The stem turns the ball of a 315 bar hydraulic valve from a hand lever; 20,000 a year. Heights are above the ball's centre.

- Ball: C45 steel. Slot 5.2 wide along X, floor at 8.9, top flat at 11. Its L-shaped bore opens toward -X and -Y. The ball must float sideways.
- Body: 17.8 recess up to 18, then a 12 bore to 27, opening to 12.9 at its lower end. The stem enters from the recess side. A 1.5 thick thrust ring lies under the ceiling at 18.
- Seal: O-ring 9 × 1.8 and a 1.4 back-up ring, above 19.8.
- Stop washer: 2.5 thick, 9.05 square hole, underside at 27.2. A DIN 6799 clip for a 9 mm groove, 1.1 thick, holds it.
- Lever: 9 mm square socket from 30.8 to 39.3, clamped by an M5 screw reaching down to 30.8. Both squares have 0.8 corner radii.

Oil pushes the stem out with 3.6 kN. The hand gives 18 N m, the ball resists with 11. With the lever off, the fitter must see which ports are joined.

Safety first: a 17.5 mm collar under the thrust ring can't pass the 12 mm bore, so pressure can't drive the stem out.

The material is 42CrMo4, bought quenched and tempered, turned, milled and nickel plated. The journal is 11.94. Its groove is 9 in diameter and 3.8 wide, and squeezes the O-ring to 1.5, or 17%.

The tang is 4.9 thick, for 0.15 of float each way, and ends at 9.2, clear of the slot's floor. Its corners stand 1.2 deep in the ball, so 11 N m presses them with 11,000 / (2/3 × 1.2 × 5.4²) = about 470 MPa, under the stem's yield of about 750. The ball's C45 yields at about 300, so its slot gives first. The float keeps the tang's middle clear of the slot's sides, so the corners dig in until enough of the tang bears. Out to 4.0 from the middle it stands 1.8 deep, so at 300 MPa it must bear from 2.1 outward: 300 × (1.2 × (5.4² − 4.0²) + 1.8 × (4.0² − 2.1²)) = about 11,000 N mm. The corners are then 0.15 × (5.4 / 2.1 − 1) = about 0.24 deep in the slot's sides, and the ball lags the lever by 4° instead of 1.6°. The valve still shuts, as the ball is solid opposite each mouth, but the slot is the weak spot. The ball's C45 should come quenched and tempered too: at a yield of about 430 the dents stay near 0.1.

The square is 8.95, with corners turned to 11.5 to clear the sockets' round corners. The clip groove is 1.4 wide, which leaves room for a thick washer. There 18 N m twists the section at about 140 MPa.

The top, at 38.5, stays under the hub's, so the screw clamps the lever. An L of vee grooves in it shows the flow path.

CAD program (CadQuery, mm):

```python
"""Stem."""

import math
import cadquery as cq

BLOCK_H = 44
AXIS_H = 17
TOP = BLOCK_H - AXIS_H
STEM_BORE = 12
RECESS_TOP = 18
DRILL_POINT, EDGE = 140, 0.4
SLOT_W = 5.2
SLOT_FLOOR = 8.9
STOP_T = 2.5
STOP_Z = TOP + 0.2
STEM_D = STEM_BORE - 0.06  # running fit
TANG_W, TANG_END = SLOT_W - 0.3, SLOT_FLOOR + 0.3  # the play lets the ball float
FLANGE_D, FLANGE_Z, THRUST_T = 17.5, 12.3, 1.5  # blow-out collar and its thrust ring
GROOVE_D = 9
GROOVE_Z = 20.5
GROOVE_W = 3.8
SQUARE, SQUARE_PLAY = 9, 0.05  # the lever's paint takes up the play
SQUARE_CORNERS = 11.5  # turned down, to clear the round corners of the holes in lever and stop washer
CLIP_D = 9
CLIP_SLOT = 1.4
CLIP_Z = STOP_Z + STOP_T
CLIP_SLOT_Z = CLIP_Z - 0.05  # the rest of the groove's play lies above the clip, for a thick or dished stop washer
STEM_TOP = 38.5  # under the hub's top, so that the screw clamps hub, clip and stop washer on the stem's shoulder
MARK_DEPTH = 0.6  # an L of vee grooves in the stem's top points along the ball's legs
SCREW_D, SCREW_PITCH = 5, 0.8
SCREW_TAP = 10
SCREW_DRILL = 12


def turned(points):
    """The solid that an outline of (radius, z) sweeps about Z."""
    return cq.Workplane("XZ").polyline(points).close().revolve(360, (0, 0, 0), (0, 1, 0))


def cone(d):
    """Length of a drill's point."""
    return d / 2 / math.tan(math.radians(DRILL_POINT / 2))


r, corner, flange_top = STEM_D / 2, SQUARE_CORNERS / 2, RECESS_TOP - THRUST_T
tapped, drilled, core = STEM_TOP - SCREW_TAP, STEM_TOP - SCREW_DRILL, SCREW_D - SCREW_PITCH
blank = turned([(0, TANG_END), (r, TANG_END), (r, FLANGE_Z), (FLANGE_D / 2, FLANGE_Z), (FLANGE_D / 2, flange_top), (r, flange_top),
                (r, GROOVE_Z), (GROOVE_D / 2, GROOVE_Z), (GROOVE_D / 2, GROOVE_Z + GROOVE_W), (r, GROOVE_Z + GROOVE_W),
                (r, STOP_Z), (corner, STOP_Z),
                (corner, CLIP_SLOT_Z), (CLIP_D / 2, CLIP_SLOT_Z), (CLIP_D / 2, CLIP_SLOT_Z + CLIP_SLOT), (corner, CLIP_SLOT_Z + CLIP_SLOT),
                (corner, STEM_TOP - EDGE), (corner - EDGE, STEM_TOP), (SCREW_D / 2, STEM_TOP), (SCREW_D / 2, tapped),
                (core / 2, tapped), (core / 2, drilled), (0, drilled - cone(core))])
around_square = (
    cq.Workplane("XY")
    .workplane(offset=STOP_Z)
    .circle(FLANGE_D)
    .rect(SQUARE - SQUARE_PLAY, SQUARE - SQUARE_PLAY)
    .extrude(STEM_TOP)
)
around_tang = (
    cq.Workplane("XY")
    .workplane(offset=FLANGE_Z)
    .circle(FLANGE_D)
    .rect(FLANGE_D, TANG_W)
    .extrude(-FLANGE_Z)
)
stem = blank.cut(around_square).cut(around_tang)
for plane, reach in (("XZ", SQUARE), ("YZ", -SQUARE)):
    stem = stem.cut(cq.Workplane(plane).center(0, STEM_TOP).polygon(4, 2 * MARK_DEPTH).extrude(reach))

result = stem
```
